Customers bolt their grippers to this piece, the last one on a 6 kg robot arm.

On the tool side it must be an ISO 9409-1-40-4-M6 face: 50 h8 spigot, 25 H7 recess over 6 mm deep, four M6 threads on a 40 mm circle, and a 6 mm dowel on the same circle, midway between two threads. That face lies 8 mm in front of the reducer's output face, our datum.

The reducer's output is 56 mm across. It has a 30 mm bore, 6 mm deep, with four M4 threads on a 15 mm circle in its floor, and a 6 mm hole, 8 mm deep, in line with the tool's dowel. The M4 threads go right through the bore's floor, and so does a 7 mm hole in its middle; all of them open into the reducer's grease. The fixed case around it, 70 mm across, ends 1 mm behind the datum.

Twist peaks at 33 N m; the tool weighs up to 6 kg and may tilt the face with 9.8 N m. Tools are changed often. 300 a year.

Nearly every surface is round and must run true, so the flange is turned, then drilled, reamed and tapped. C45 steel stands up to frequent tool changes better than aluminium threads would; it is blackened.

A 29.96 mm spigot centres the flange in the reducer. A 58 mm shoulder, 1.8 mm thick, covers the joint between output and case. If the spigot were just as long as the bore is deep, 6 mm, its end and the shoulder would both have to seat, and no real pair of parts does that. So the spigot is 6.2 mm long, and the shoulder's back stays 0.2 mm clear of the output. Only the spigot's end seats, straight under the screws, and the tool's face lies 8 mm in front of the datum. That end goes on with flange sealant and the screws with thread locker, to keep the reducer's grease in. The 50 mm tool spigot stands on that shoulder.

The M4 screws must sit on a 15 mm circle, so they go inside the 25 mm recess, which is 6.5 mm deep. Their heads are sunk 4 mm more, flush with its floor, with 3.5 mm of steel under them.

Those screws hold only about 4 × 4,000 × 0.12 × 0.0075 = 14 N m by friction. The 6 mm dowel hole therefore goes right through, so one pin locates the tool and also keys the flange to the reducer. If it took all 33 N m, it would see 1,650 N. The M6 threads are 7.8 mm long.

CAD program (FreeCAD, mm):

```python
"""Tool flange. z runs toward the tool; the datum, the reducer's output face, is at z = 92."""

import math
import FreeCAD as App
import Part
from FreeCAD import Vector


def polar(radius, angle):
    return radius * math.cos(math.radians(angle)), radius * math.sin(math.radians(angle))


def circle_of(pcd, count, first=0):
    return [polar(pcd / 2, first + 360 * k / count) for k in range(count)]


FLANGE = 100
EDGE_BREAK = 0.5
SLIP = 0.04
CLEAR = {3: 3.4, 4: 4.5, 5: 5.5, 6: 6.6, 8: 9, 10: 11, 16: 18}
J6_OUTPUT_FACE = 92
SHOULDER_BACK = J6_OUTPUT_FACE + 0.2  # clear of the output, so that only the spigot's end seats
FLANGE_SCREWS = circle_of(15, 4)
FLANGE_SCREW_FACE = 89.5
FLANGE_SPIGOT, FLANGE_SEAT, RECESS_DEPTH = 30, 86, 6.5
# steps (diameter, from, to), outside and inside
OUTSIDE = [(FLANGE_SPIGOT - SLIP, FLANGE_SEAT, SHOULDER_BACK), (58, SHOULDER_BACK, 94), (49.98, 94, FLANGE)]
INSIDE = (25, FLANGE - RECESS_DEPTH, FLANGE)
TOOL_HOLES, TOOL_DOWEL = circle_of(40, 4, 45), (0, 20)


def step(d, start, end):
    return Part.makeCylinder(d / 2, end - start, Vector(0, 0, start))


def faces_an_end(edge):
    """The rims of the shoulder and of both ends of the flange."""
    if not isinstance(edge.Curve, Part.Circle):
        return False
    z = edge.Curve.Center.z
    return abs(edge.Curve.Radius - 58 / 2) < 1e-4 or abs(z - FLANGE_SEAT) < 1e-4 or abs(z - FLANGE) < 1e-4


# level of the mouth, places, diameter, depth
TOOL_FLANGE_CUTS = [
    (FLANGE, TOOL_HOLES, 6, FLANGE - J6_OUTPUT_FACE),  # tapped through
    (FLANGE, [TOOL_DOWEL], 6, FLANGE - J6_OUTPUT_FACE + 1),  # reamed
    (FLANGE_SCREW_FACE + 4, FLANGE_SCREWS, 7.5, 4),  # milled
    (FLANGE_SCREW_FACE, FLANGE_SCREWS, CLEAR[4], FLANGE_SCREW_FACE - FLANGE_SEAT),
]

spigot, shoulder, rim = [step(*s) for s in OUTSIDE]
blank = spigot.multiFuse([shoulder, rim]).removeSplitter().cut(step(*INSIDE))
# corners that face an end are broken
piece = blank.makeChamfer(EDGE_BREAK, [e for e in blank.Edges if faces_an_end(e)])

for level, places, d, depth in TOOL_FLANGE_CUTS:
    for x, y in places:
        piece = piece.cut(Part.makeCylinder(d / 2, depth, Vector(x, y, level - depth)))

result = piece
Part.show(result)
```
